- Housing of a small camera, the innermost part of a drone's gimbal. It tilts about the pitch axis.
- Datum: pitch axis along x, lens pointing to −y, z up.
- Camera: 15 × 15 body with a 14 mm lens barrel, 7 g, put in from behind.
- Pitch motor at x = 12: two M2 screws at y = ±5.5, driven from inside, and a hollow shaft.
- Idle side: a 3.98 mm pin, glued into the shell and bored 3 mm for the camera's lead, in a bearing whose housing begins at x = −13 and is 18.8 across.
- Stop lugs on that housing's frame, x = −13 to −16, out to 13 mm radius. Tilt: 90° down to 25° up, stopped 3° beyond.
- Back plate: two 2.2 mm self-tapping screws at z = ±9.7.
- Load: 0.015 N m motor torque against the stops. Rain, 45 °C.
- 100 a year.

Between motor and bearing housing there are 25 mm, so the shell is 24 mm wide and keeps 1 mm clear on the idle side. Sintered PA12 is light and forms the lens ring, the stop and the bores together.

The room inside is 18.5 mm wide and 15.4 mm high, open at the back for the camera. The walls above and below are 4.3 mm thick, enough for the back screws to cut their thread. The lens ring is 18 mm across and reaches y = −19, which shields the barrel.

A screwdriver can't reach the motor's screws from behind. Two 4.2 mm holes in the idle side let it pass straight across. Left open, they would let rain through to the camera. So once the motor is screwed on, and before the bearing housing covers them, both are filled flush, through the 3 mm wall, with neutral-cure silicone. A bead of it seals the barrel, and another the back plate.

A peg on that side sweeps outside the bearing housing, from 10 to 13 mm radius, and meets the lugs at both ends of the tilt. Full motor torque presses it with only 0.015 / 0.0115 = 1.3 N.

The part in build123d (millimetres):

```python
"""Camera shell."""

import math
from build123d import *

GM_SCREW = 5.5
GM_WALL = 2.5
GM_BORE = 3.4
CAMERA_W, LENS_D, LENS_Y, CAMERA_ROOM, BACK_T, BACK_SCREW_Z = 24, 18, -19, 7.7, 1.5, 9.7
PIN_D = 3.98
STOP_R = (10, 13)
PEG_AT = -135
PEG_HALF = 8
UP = (Align.CENTER, Align.CENTER, Align.MIN)
DOWN = (Align.CENTER, Align.CENTER, Align.MAX)


def sector(radii, angles, plane):
    """A piece of a ring, between two radii and two angles."""
    with BuildSketch(plane) as sketch:
        Circle(radii[1])
        Circle(radii[0], mode=Mode.SUBTRACT)
        Polygon((0, 0), *[(2 * radii[1] * math.cos(math.radians(a)), 2 * radii[1] * math.sin(math.radians(a))) for a in sorted(angles)], align=None, mode=Mode.INTERSECT)
    return sketch.sketch


half = CAMERA_W / 2
with BuildPart() as shell:
    with BuildSketch(Plane.XZ.offset(BACK_T - half)):
        RectangleRounded(CAMERA_W, CAMERA_W, 3.5)
    extrude(amount=CAMERA_W - BACK_T)
    chamfer(shell.faces().sort_by(Axis.Y)[0].edges(), 1.5)
    with Locations(Pos(0, LENS_Y, 0) * Rot(-90, 0, 0)):
        Cylinder(LENS_D / 2, 8, align=UP)
        Cylinder(7.1, 12, align=UP, mode=Mode.SUBTRACT)
        Cone(8, 7, 1, align=UP, mode=Mode.SUBTRACT)
    extrude(sector(STOP_R, (PEG_AT - PEG_HALF, PEG_AT + PEG_HALF), Plane.YZ.offset(2 - half)), -5.5)  # the peg that stops the pitch
    with Locations((0.25, 2 - half, 0)):
        Box(CAMERA_W - GM_WALL - 3, CAMERA_W, 2 * CAMERA_ROOM, align=(Align.CENTER, Align.MIN, Align.CENTER), mode=Mode.SUBTRACT)
    with Locations(Rot(0, 90, 0)):
        Cylinder(GM_BORE / 2 + 0.3, half, align=UP, mode=Mode.SUBTRACT)
        Cylinder(PIN_D / 2 + 0.06, half, align=DOWN, mode=Mode.SUBTRACT)
        with Locations((0, -GM_SCREW), (0, GM_SCREW)):
            Cylinder(1.2, half, align=UP, mode=Mode.SUBTRACT)
            Cylinder(2.1, half, align=DOWN, mode=Mode.SUBTRACT)  # the screwdriver's way, filled with silicone afterwards
    with Locations(*[Pos(0, half, z) * Rot(-90, 0, 0) for z in (-BACK_SCREW_Z, BACK_SCREW_Z)]):
        Cylinder(0.85, 8, align=DOWN, mode=Mode.SUBTRACT)

result = shell.part
```
